This plate is the inner half of one roller row in a 203 mm omni wheel. An outer plate closes the row, and the two trap the roller pins between them.

Datum: wheel axis, with z = 0 in the plane of the pins, where the outer plate meets yours.
- Twelve pins, 5 × 45 mm, lie tangent on a radius of 89 mm at 15°, 45° and so on. Each carries a barrel roller 25 mm thick and 35 mm long.
- At z = 13 mm your plate meets the same plate of the second row, turned over and 15° out of step.
- A ring of 28.1 mm diameter, 3 mm deep in each plate, centres the two.
- Six M4 bolts run through on a radius of 58 mm, at -7.5° and every 60°.
- A 19 mm spacer passes through the middle. The outer plate's 32 mm bearing has to be shut in at z = 0.

Worst load: 420 N on a single roller, outdoors and wet. 4,000 a year.

At 4,000 a year a moulded plate pays, and glass-filled nylon is stiff and tough enough for the spokes. The pins lie half in each plate, so their seats are open grooves in the flat face and need no slides. With the ground under a roller's middle, each pin end takes 210 N. As the wheel turns, the load crosses the pin up to 9 mm off its middle before a roller of the other row shares it. The heads' walls hold the pin 38 mm apart, so the nearer end then takes 420 × (19 + 9) / 38 = 310 N. Half of that reaches this plate, on 2.5 × 2.6 mm of the head's wall: about 24 MPa.

Round heads stand between the rollers and hold the pin ends. They reach a radius of 100 mm, 1.5 mm short of the ground. They are hollow, with 2.6 mm walls, so they don't sink. A rib of the same thickness runs from each to the hub, on a 4 mm web.

Only the hub and six bolt bosses reach the full 13 mm, so the bolts clamp solid columns. The bolts lie midway between the two rows' spokes, so one shape serves both rows. The bore is 26.4 mm at the flat face: it clears the spacer but covers the bearing's outer ring.

The part in FreeCAD (millimetres):

```python
"""Hub plate."""

import math
import FreeCAD as App
import Part
from FreeCAD import Vector

OMNI_R = 101.5
DRAFT = math.tan(math.radians(1.5))
ROLLERS, ROLLER_D, ROLLER_L, ROW_STEP = 12, 25, 35, 26
ROLLER_RING = OMNI_R - ROLLER_D / 2
ROLLER_PLAY = 0.2
PIN_D = 5
PIN_L = 45
PLATE_R, PLATE_WEB, PLATE_H, RIB_T = 75, 4, 12.5, 2.6
HEAD_RING, HEAD_R = 90.5, 9.5  # the round heads between the rollers
OMNI_BOLT_R, OMNI_BOLT_TURN, OMNI_BOLTS = 58, 7.5, 6
CENTRING = (20, 28, 3)  # the ring that centres the hub plates and the spacer: bore, seat, depth in each plate
CAP_R = 64
CLEAR = {2: 2.4, 3: 3.4, 4: 4.5, 5: 5.5, 6: 6.6, 8: 9}
ORIGIN, Z_AXIS = Vector(0, 0, 0), Vector(0, 0, 1)


def polygon(points):
    """A closed wire through points."""
    return Part.makePolygon([*points, points[0]])


def spun(section):
    """An (r, z) section revolved about z."""
    face = Part.Face(polygon([Vector(r, 0, z) for r, z in section]))
    return face.revolve(ORIGIN, Z_AXIS, 360)


def polar(shape, count, start=0):
    """Copies of shape, evenly spaced about z."""
    return [shape.rotated(ORIGIN, Z_AXIS, start + k * 360 / count) for k in range(count)]


PITCH = 360 / ROLLERS


def head_form(t):
    """The round head between two rollers, t under its surface."""
    slope = math.radians(PITCH / 2)
    apex, rim = (ROLLER_L / 2 + ROLLER_PLAY + t) / math.sin(slope), HEAD_RING + HEAD_R - t

    def corners(z):
        inset = z * math.tan(math.radians(0.7))
        r0, r1 = apex + 3 + inset, OMNI_R - inset
        w0, w1 = ((r - apex) * math.tan(slope) - inset / math.cos(slope) for r in (r0, r1))
        return [Vector(r0, -w0, z), Vector(r1, -w1, z), Vector(r1, w1, z), Vector(r0, w0, z)]

    low, high = corners(0), corners(HEAD_R + 2)
    faces = [Part.Face(polygon(low[::-1])), Part.Face(polygon(high))]
    for k in range(4):
        faces.append(Part.Face(polygon([low[k - 1], low[k], high[k], high[k - 1]])))
    wedge = Part.Solid(Part.Shell(faces))

    # half section of the round cap, with its outer top corner rounded
    top, radius = HEAD_R - t, HEAD_R - t - 0.5
    foot, corner = Vector(rim, 0, 0), Vector(rim - 0.2, 0, top)
    come, go = (corner - foot).normalize(), Vector(-1, 0, 0)
    half = math.acos(come.dot(go)) / 2
    start = corner - come * (radius * math.tan(half))
    middle = corner + (go - come).normalize() * (radius * (1 / math.cos(half) - 1))
    end = corner + go * (radius * math.tan(half))
    inner_top, inner_foot = Vector(60, 0, top), Vector(60, 0, 0)
    section = Part.Wire([
        Part.LineSegment(inner_foot, foot).toShape(),
        Part.LineSegment(foot, start).toShape(),
        Part.Arc(start, middle, end).toShape(),
        Part.LineSegment(end, inner_top).toShape(),
        Part.LineSegment(inner_top, inner_foot).toShape(),
    ])
    cap = Part.Face(section).revolve(ORIGIN, Z_AXIS, 360)
    cap = cap.rotated(ORIGIN, Z_AXIS, 180)  # keeps the seam away from the head
    return wedge.common(cap)


def omni_plate(height):
    """What this plate and the outer plate share: web, rim, ribs, and the hollow heads that hold the pins."""
    plate = spun([(0, 0), (PLATE_R, 0), (PLATE_R - 0.15, 6), (PLATE_R - 3, 6), (PLATE_R - 3.1, PLATE_WEB), (0, PLATE_WEB)])

    low, high = RIB_T / 2 + 0.15, RIB_T / 2
    rib = Part.Face(polygon([Vector(17, y, z) for y, z in ((low, 1), (high, height), (-high, height), (-low, 1))]))
    rib = rib.extrude(Vector(HEAD_RING - 17, 0, 0))
    profile = [(0, 0), (HEAD_RING, 0), (HEAD_RING - 2, HEAD_R - 1), (CAP_R + 4, height), (0, height)]
    rib = rib.common(Part.Face(polygon([Vector(x, -5, z) for x, z in profile])).extrude(Vector(0, 10, 0)))

    sections = []
    for z in (0, HEAD_R):
        grow = z * DRAFT / 2
        x0, x1, y = HEAD_RING - 1.5 - grow, OMNI_R + grow, 0.7 + grow
        sections.append(polygon([Vector(x0, -y, z), Vector(x1, -y, z), Vector(x1, y, z), Vector(x0, y, z)]))
    wall = Part.makeLoft(sections, True, True)  # the pins end against it
    hollow = head_form(RIB_T).cut(wall)

    spoke = head_form(0).fuse(rib).cut(hollow).removeSplitter()
    plate = plate.multiFuse(polar(spoke, ROLLERS)).removeSplitter()

    length = PIN_L + 0.4
    pin = Part.makeCylinder(PIN_D / 2, length, Vector(ROLLER_RING, -length / 2, 0), Vector(0, 1, 0))
    return plate.cut(polar(pin, ROLLERS, PITCH / 2))


def make_hub_plate():
    high = ROW_STEP / 2
    at = Vector(OMNI_BOLT_R, 0, 0)
    hub = Part.makeCone(17.7, 17.5, high)
    boss = Part.makeCone(4.6, 4.4, high, at)
    bolt = Part.makeCone(CLEAR[4] / 2, CLEAR[4] / 2 + 0.15, high, at)
    plate = omni_plate(PLATE_H).multiFuse([hub, *polar(boss, OMNI_BOLTS, -OMNI_BOLT_TURN)]).removeSplitter()
    plate = plate.cut(polar(bolt, OMNI_BOLTS, -OMNI_BOLT_TURN))
    plate = plate.cut(Part.makeCone(13.2, 13.4, high))
    seat, depth = CENTRING[1:]
    plate = plate.cut(Part.makeCylinder(seat / 2, depth, Vector(0, 0, high - depth)))
    return plate.removeSplitter()


result = make_hub_plate()
Part.show(result)
```
